- Lower surface of the right half of a drone's tail.
- Datum: u outboard from the centreline, v aft from the leading edge as extended to the centreline.
- Inboard end u 34, where the chord runs from v 12 to 256. Outboard end u 436, from v 158 to 295. Symmetrical section, 10.5% thick inside the skins.
- Spigots of the centre piece and the tip enter 12 at the ends. Ribs stand at u 66, 240 and 414, and a spar strip lies at 28% of the chord.
- An upper skin closes the panel.
- A control surface, 328 long, hinges at 70% of the chord from u 85 outboard.
- A servo with its mounts, about 40 × 49, comes out from below. Its centre is 27 outboard of the hinge's inboard end and 48 ahead, measured along and square to the hinge line (u 120, v 149). Its cover has four 2.2 mm screws on 60 × 36, which pass through this skin into a frame bonded inside it.
- Air load about 20 N. Tail weight matters for balance.
- 120 a year.

Ribs and a spar share a load of only 20 N, and every gram here sits far behind the balance point. So the skin is vacuum-formed ABS just 0.8 mm thick. It is one straight-tapered piece from root to tip, with nothing but adhesive joining it to the structure inside.

The space for the control surface is routed out, from 0.4 mm ahead of the hinge line to the trailing edge. It is 2.4 mm longer than the surface, to leave end clearance. Short strips of full-chord skin remain at both ends and tie the panel together behind the hinge.

The servo's opening is 48 × 52 mm with 3 mm corners, which passes the servo and its mounts and leaves 6 mm between its edge and the screws' centres. The four screw holes are 2.5 mm.

The ends stop 0.09 mm short of the joint planes, so that the neighbours can close up.

CAD program (build123d, mm):

```python
"""Tail lower skin right.

Drawn as the left skin and then mirrored: u runs toward -X, v along Y, and Z is up from the chord plane.
"""

import math
from collections import namedtuple
from functools import cache
from build123d import *

GLUE = 0.15  # bond line
SEAM = 0.09  # each half shell stands this far off its parting plane
ROUTER_R = 1.5
Panel = namedtuple("Panel", "frame le te camber thick wall root end tip_length tip_curl tip spar ribs hinge flap up down")
WING = Panel((533, 299, 2.1, 1.25), (0, 0.099), (379, -0.034), 0.044, 0.135, 1, 141, 1466, 151, 45,
             ((0, 0, 0), (0.25, 10, 3), (0.5, 32, 10), (0.75, 76, 20), (0.9, 133, 27), (1, 208, 33)), 0.42, (290, 420, 508.3, 526.6, 788, 1090, 1412), 0.74, (800, 600), 22, 28)
TAIL = Panel((1451, 332, 0, 10), (0, 0.362), (253, 0.096), 0, 0.105, 0.8, 34, 436, 63, 53,
             ((0, 0, 0), (0.25, 10, 3), (0.5, 31, 8), (0.75, 69, 15), (0.9, 106, 19), (1, 149, 21)), 0.28, (66, 240, 414), 0.70, (85, 328), 28, 20)
STRIP = (20, 0.5)
HINGE_GAP = 0.4
SOCKET = (46, 16, 22)
PLUG_L = 14
LATCH_Y = (628, 819)
LATCH_W = 29
LATCH_L = 55
SERVO_BAY = (48, 52)
SERVO_BAY_AT = (27, -48)
SERVO_SCREWS = (60, 36)
HATCH_T = 2.4
BOOM_X = 517
BOOM_D = 35
BOOM_Z = 273
BOOM_BOLT_Y = (648, 814)
BOLT_HOLE_D = 12
POST_W = 14
HARD_POINT_Z = 305
BOOM_PLUG_Y = 745
DOUBLER_T = 1.5


def steps(a, b, count):
    return [a + (b - a) * k / (count - 1) for k in range(count)]


def rod(d, z0, z1):
    return Solid.make_cylinder(d / 2, z1 - z0, Plane((0, 0, z0)))


def outline(*runs):
    """A closed wire of splines through the runs of points, with straight lines between them."""
    runs = [[Vector(p) for p in run] for run in runs]
    edges = []
    for run, following in zip(runs, runs[1:] + runs[:1]):
        if len(run) > 1:
            edges.append(Edge.make_spline(run, parameters=list(range(len(run)))))
        if (run[-1] - following[0]).length > 1e-6:
            edges.append(Edge.make_line(run[-1], following[0]))
    return Wire(edges)


def spot(place, x=0, y=0, z=0):
    return (place * Pos(x, y, z)).position


OVER = Rot(180, 0, 0)


def panel_place(p):
    y, z, incidence, dihedral = p.frame
    return Pos(0, y, z) * Rot(0, -dihedral, 0) * Rot(-incidence, 0, 0)


def edges_at(p, u):
    """Leading and trailing edge of the skin's inner face."""
    return p.le[0] + p.le[1] * u + p.wall, p.te[0] + p.te[1] * u - p.wall


def naca(t, side, camber, thick):
    """A point of the unit four-digit section; t is the root of the chord fraction."""
    f = t * t
    mean = camber * (1 - ((f - 0.4) / (0.4 if f < 0.4 else 0.6)) ** 2)
    return f, mean + side * 5 * thick * (0.2969 * t - 0.126 * f - 0.3516 * f ** 2 + 0.2843 * f ** 3 - 0.1036 * f ** 4)


def foil_point(le, te, t, side, camber, thick, grow, sweep=0):
    (f, h), a, b = naca(t, side, camber, thick), naca(t - 1e-4, side, camber, thick), naca(t + 1e-4, side, camber, thick)
    nv, nw, k = -side * (b[1] - a[1]), side * (b[0] - a[0]), 1 + sweep ** 2
    size = math.sqrt(k * nv ** 2 + nw ** 2)
    return le + f * (te - le) + grow * k * nv / size, h * (te - le) + side * SEAM + grow * nw / size


def foil(p, le, te, side, grow, f0=0, f1=1):
    return [foil_point(le, te, t, side, p.camber, p.thick, grow, p.le[1]) for t in steps(math.sqrt(f0), math.sqrt(f1), 17)]


def fraction(p, u, v):
    le, te = edges_at(p, u)
    return (v - le) / (te - le)


def skin_point(p, u, f, side, grow=0):
    return Vector(u, *foil_point(*edges_at(p, u), math.sqrt(f), side, p.camber, p.thick, grow))


def skin_place(p, u, f, side, grow=0):
    """On the skin: X outboard along the straight line of the surface, Y aft, Z up."""
    out = skin_point(p, u + 1, f, side, grow) - skin_point(p, u, f, side, grow)
    return Location(Plane(skin_point(p, u, f, side, grow), out, out.cross(skin_point(p, u, f + 1e-3, side, grow) - skin_point(p, u, f - 1e-3, side, grow))))


def plan_place(p, u, f):
    """In the chord plane, with X along a line of one chord fraction."""
    a, b = skin_point(p, u, f, 1), skin_point(p, u + 1, f, 1)
    return Location(Plane((u, a.Y, 0), (1, b.Y - a.Y, 0), (0, 0, 1)))


@cache
def skin_band(p, side):
    def band(u):
        le, te = edges_at(p, u)
        outer, inner = ([(u, v, w) for v, w in foil(p, le, te, side, grow)] for grow in (p.wall, 0))
        land = [[(u, te + p.wall, SEAM + p.wall / 2)], [(u, te + p.wall, SEAM)]] if side > 0 else [[(u, te + 0.75 * p.wall, -SEAM)]]
        return outline(outer, *land, inner[::-1])
    return Solid.make_loft([band(u) for u in steps(p.root + SEAM, p.end - SEAM, 5)])


def flap_place(p):
    return plan_place(p, p.flap[0], p.hinge)


def hinge_place(p):
    """On the hinge axis at its inboard end: the middle of the hinge strip's thickness, X along the axis."""
    return skin_place(p, p.flap[0], p.hinge, 1, -(GLUE + STRIP[1] / 2))


def servo_hatch_place(p):
    at = spot(flap_place(p), *SERVO_BAY_AT)
    skin = Plane(skin_place(p, at.X, fraction(p, at.X, at.Y), -1, p.wall))
    axis = Plane(hinge_place(p)).x_dir
    return Location(Plane(skin.origin, axis - skin.z_dir * axis.dot(skin.z_dir), skin.z_dir))


def local(place, x, y, z):
    return spot(place.inverse(), x, y, z)


WING_AT = panel_place(WING)


def latch_places():
    """On the wing's skin at the root joint."""
    skins = [Plane(skin_place(WING, WING.root, fraction(WING, WING.root, local(WING_AT, WING.root, y, 325).Y), 1, WING.wall)) for y in LATCH_Y]
    return [Location(Plane(skin.origin, Vector(0, 1, 0).cross(skin.z_dir), skin.z_dir)) for skin in skins]


def in_wing(place):
    return WING_AT.inverse() * place


def boom_plug_place():
    return Location(Plane((BOOM_X, BOOM_PLUG_Y, BOOM_Z + BOOM_D / 2 + DOUBLER_T + 2 * GLUE + PLUG_L + 0.4), (0, 1, 0), (0, 0, -1)))


def skin_openings(p, side):
    """What the router takes out of a skin, in plan."""
    flap = flap_place(p) * Pos(p.flap[1] / 2, 100 - HINGE_GAP) * RectangleRounded(p.flap[1] + 2.4, 200, ROUTER_R)
    found = [("control surface", flap)]
    if side < 0:
        found.append(("servo bay", flap_place(p) * Pos(*SERVO_BAY_AT) * RectangleRounded(*SERVO_BAY, 3)))
    if p is WING:
        for y in BOOM_BOLT_Y:
            at = local(WING_AT, BOOM_X, y, HARD_POINT_Z + (20 if side > 0 else -8))
            found.append(("boom bolt", Pos(at.X, at.Y) * (Circle(BOLT_HOLE_D / 2) if side > 0 else RectangleRounded(POST_W + 2.4, POST_W + 2.4, ROUTER_R))))
        if side > 0:
            found += [("latch", Pos(p.root, place.position.Y) * RectangleRounded(2 * LATCH_L, LATCH_W, ROUTER_R)) for place in latch_places()]
        else:
            at = spot(in_wing(boom_plug_place()), z=10)
            found.append(("boom socket", Pos(at.X, at.Y) * RectangleRounded(SOCKET[1] + 0.4, SOCKET[0] + 0.4, ROUTER_R)))
    return found


def servo_screw_places(p):
    return [servo_hatch_place(p) * Pos(x * SERVO_SCREWS[0] / 2, y * SERVO_SCREWS[1] / 2, -HATCH_T) * OVER for x in (-1, 1) for y in (-1, 1)]


def drilled(holes):
    return [place * rod(d, -depth, 0) for place, d, depth in holes]


def skin_holes(p, side):
    return [(place * Pos(0, 0, 1), 2.5, HATCH_T + 4) for place in servo_screw_places(p)] if side < 0 else []


@cache
def panel_skin(p, side):
    openings = skin_openings(p, side)
    with BuildPart() as skin:
        add(skin_band(p, side))
        for _, opening in openings:
            extrude(opening, 60, both=True, mode=Mode.SUBTRACT)
        if side < 0:
            add(drilled(skin_holes(p, side)), mode=Mode.SUBTRACT)
    return skin.part


piece = panel_skin(TAIL, -1)

result = mirror(piece, Plane.YZ)
```
